Each large joint of an outdoor robot arm is open at the back, where its drive board sits, and needs a cover that keeps out rain and dust and comes off for service. The datum is the middle of the housing's rim. The housing is 120 mm outside and 110 mm inside, and its rim slants by 8°, reaching furthest back at 0°. A 3 mm foam gasket lies on the rim and should be squeezed by 30 %. Three M3 standoffs, 6 mm deep, end 16.6 mm behind the datum on a 96 mm circle at 60°, 180° and 300°. Leads and plugs on the board stand up to 20 mm behind the datum. The cover may take knocks from branches. Yearly need: 120.

The cap is a cup with a slanted rim, printed from PA12 powder and dyed, so there is no paint to chip when a branch hits it.

- **Depth:** its back is 25 mm behind the datum. With a 2.5 mm wall, that leaves 2.5 mm over the leads.
- **Gasket:** three pillars seat on the standoffs before the rim is down, and leave 2.1 mm for the foam. The squeeze is therefore 30 % however hard the screws are turned.
- **Screws:** M3, with 5.5 mm of pillar under the head and the head sunk in a 6.4 mm hole. An M3 x 10 then has 4.5 mm in the standoff. The three holes lie inside the gasket, so under a dry head rain could creep in, along the 3.4 mm hole and out between pillar and standoff, on to the board. Each head is therefore bedded in neutral silicone, which also fills the 0.45 mm gap round it and gives off no acid that would harm the board. It is put on afresh each time the cap has been off.
- **Corner radius 12 mm:** on its short side the cap is about 14.4 mm high, so the radius still ends above the rim.
- **Back:** dished by 0.8 mm, which leaves 1.7 mm of wall there, with a small raised round in the middle.

The part in build123d (millimetres):

```python
"""Large cap. The middle of the housing's rim, the brief's datum, is at z = -56; behind it is towards -z, and 0° is +x."""

import math
from types import SimpleNamespace
from build123d import *

CAP_SLANT = 8
CAP_T = 2.5
GASKET_GAP = 2.1
SEAM_GAP = 1
FLANGE_T = 3
BOARD_T = 1.6
CAP_BOSS = 20
SEAL_SINK = 8
RING_T = 5
RING_HUB = 3.5
READER_GAP = 0.6
READER_T = 4.5
CAP_GRIP = 5.5
THIRDS = (60, 180, 300)
CHAFE_PROUD = 0.5


def joint_size(**sizes):
    """The sizes of a joint with its stations along z: the output looks to +z, the branch to +x, and their axes cross at the origin."""
    s = SimpleNamespace(**sizes)
    s.seat = s.output - FLANGE_T - s.gear_out
    s.gear_end, s.input_end = s.seat - s.gear_depth, s.seat - s.gear_input
    s.stack_end = s.input_end - 2 - s.stack
    s.wall_front = s.stack_end - s.winding - 1
    s.wall_back = s.wall_front - s.bearing[2] - 1.5
    s.brake_end = s.wall_back - s.brake_l
    s.shaft_end = s.brake_end - 0.5 - RING_HUB
    s.reader_front = s.brake_end - 0.5 - RING_T - READER_GAP
    s.reader_end = s.reader_front - READER_T
    s.reader_screws = s.wall_back + 5 - s.brake_screw
    s.tube_end = s.reader_end - READER_GAP - RING_T
    s.seal_seat = s.output - SEAM_GAP - SEAL_SINK
    s.notch_r = s.brake_d / 2 + 6
    s.board = s.wall_back - s.posts[0]
    s.post_end = s.board - BOARD_T - s.posts[1]
    s.rebate_d = s.branch_d - 2
    s.coil_room = s.floor - FLANGE_T + s.screw + CHAFE_PROUD, s.branch - s.way_x
    return s


LARGE = joint_size(name="Large", d=120, output=68.5, branch=72, branch_d=116, blend=4, rim=-56, cap_end=-81, cap_r=12, land=11, band_t=3,
                   spigot_d=100, spigot_l=12, spigot_bore=84, floor=5, screw=4, radial=8, radial_l=16, flange_l=16, output_l=10, seal=(100, 112),
                   gear_d=110, gear_t=9, gear_pcd=102, gear_body=90, gear_depth=27.5, gear_out=21, gear_input=33.5, gear_bore=29,
                   out_d=76, out_pcd=57, in_d=42, in_pcd=35.5, in_l=20,
                   stator_d=85, stack=23, winding=5.5, stator_rim=2.2, gap_d=63, rotor_bore=51, bearing=(30, 37, 4), shaft_bore=24, flats=28,
                   brake_d=70, brake_l=16, brake_pcd=62, brake_screw=30, ring_turn=0, tube=(22, 2), tube_bearing=(20, 27, 4),
                   room_d=110, post_pcd=96, posts=(35, 10), board_d=106, way_d=80, way_z=-8, way_x=48, window_d=18, window_x=46, can_way=(51, -10),
                   lead=4, lead_r=39.5, lead_hole_r=36.5, core=4.2, plug=SimpleNamespace(pitch=7.2, axis=4.2, length=18.5),  # 6 mm2 on XT60 plugs
                   coil=[(16, 150), (31, 180), (26.5, 660)], coil_start=(10, -1), lanes={1: 0, -1: 4.6, 0: -3.6},
                   tails={1: [(42, -22, -36), (50.4, 3, -30)], -1: [(34, -22, -35), (50.4, 8, -35)], 0: [(47, -16, -30)]},
                   notch_angle=42, bus_notch=(27, 12, 33), motor_notch=(-14, -38),
                   sockets={"shaft bus": (0, 41), "branch bus": (38, -13), "wrist bus": (20.5, 0), "motor": (6.5, -42), "brake": (21, 14), "encoder": (13, 18),
                            "shaft CAN": (16.5, -11.5), "branch CAN": (21, 26)})
CLEAR = {3: 3.4, 4: 4.5, 5: 5.5, 6: 6.6, 8: 9, 10: 11}
UP = (Align.CENTER, Align.CENTER, Align.MIN)
FLIP = Rot(180, 0, 0)


def polar(r, angle, z=0):
    return (r * math.cos(math.radians(angle)), r * math.sin(math.radians(angle)), z)


def thirds(pcd, z):
    """Three places that look to the back of a joint, clear of its cable window."""
    return [Pos(polar(pcd / 2, a, z)) * FLIP for a in THIRDS]


def rim_plane(s, behind=0):
    """The slanted face at the back of a housing, looking out."""
    return Plane(Pos(0, 0, s.rim) * Rot(0, CAP_SLANT, 0) * FLIP).offset(behind)


s = LARGE

with BuildPart() as cap:
    with Locations((0, 0, s.cap_end)):
        Cylinder(s.d / 2, 60, align=UP)
    fillet(cap.faces().sort_by(Axis.Z)[0].edges(), s.cap_r)
    with BuildPart(mode=Mode.SUBTRACT) as room:
        with Locations((0, 0, s.cap_end + CAP_T)):
            Cylinder(s.d / 2 - CAP_T, 60, align=UP)
        fillet(room.faces().sort_by(Axis.Z)[0].edges(), s.cap_r - CAP_T)
    with Locations(*thirds(s.post_pcd, s.post_end)):  # pillars that seat on the standoffs
        Cylinder(4.6, s.post_end - s.cap_end - 1.5, align=UP)
        Cylinder(CLEAR[3] / 2, 20, align=UP, mode=Mode.SUBTRACT)
    with Locations(*thirds(s.post_pcd, s.post_end - CAP_GRIP)):  # the screws' heads are bedded in neutral silicone here
        Cylinder(3.2, 10, align=UP, mode=Mode.SUBTRACT)
    with Locations((0, 0, s.cap_end)):  # dished middle
        Cone(s.post_pcd / 2 - 8, s.post_pcd / 2 - 10, 0.8, align=UP, mode=Mode.SUBTRACT)
        if s is LARGE:
            Cone(CAP_BOSS / 2, CAP_BOSS / 2 + 1, 1, align=UP)
    split(bisect_by=rim_plane(s, GASKET_GAP), keep=Keep.TOP)

result = cap.part
```
